- A spring layer between a phone's back and the floor of its holder. It pushes the phone against fixed lips so that it can't rattle, because the phone's gyroscope steers a robot.
- Gap between floor and phone: 1 mm.
- Datum: middle of the phone, which is 60 x 125 mm and weighs 115 g.
- Keep clear of a camera window that starts 39 mm above the middle, and of screw heads whose inner edges are 20.6 mm either side of the centreline.
- The phone is slid 6.5 mm over it when fitted, so it must stay put.
- Room temperature, dry.
- One needed a year.

A 1 mm gap and a steady push call for soft foam that is thicker than the gap. At 1.5 mm free it is squeezed by a third, which leaves some push if the lips give a little. An adhesive back keeps it in place while the phone slides over it.

It is a frame, 36 x 96 mm outside with an 8 mm rim. The long shape supports the phone over three quarters of its length, so it can't rock. Set 12 mm below the phone's middle, it ends 3 mm short of the camera window and 2.6 mm from the screw heads.

The open middle limits the force. The rim's area is about 1850 mm², so foam that gives 20 kPa at this squeeze pushes with 37 N, far above the phone's 1.1 N. The grade is to be tested. A laser cuts it from sheet.

CAD program (build123d, mm):

```python
"""Phone pad. Adhesive foam that presses the phone, the robot's gyroscope, against both lips. Drawn at its free thickness.
The origin is the pad's own middle, 12 mm below the phone's; y points up the phone, and z = 0 is the holder's floor."""

from build123d import *

PHONE_PAD = (36, 96)
PHONE_PAD_RIM = 8
PHONE_PAD_T = 1.5

with BuildPart() as pad:
    with BuildSketch():
        RectangleRounded(*PHONE_PAD, PHONE_PAD_RIM / 2)
        RectangleRounded(PHONE_PAD[0] - 2 * PHONE_PAD_RIM, PHONE_PAD[1] - 2 * PHONE_PAD_RIM, PHONE_PAD_RIM / 4, mode=Mode.SUBTRACT)
    extrude(amount=PHONE_PAD_T)

result = pad.part
```
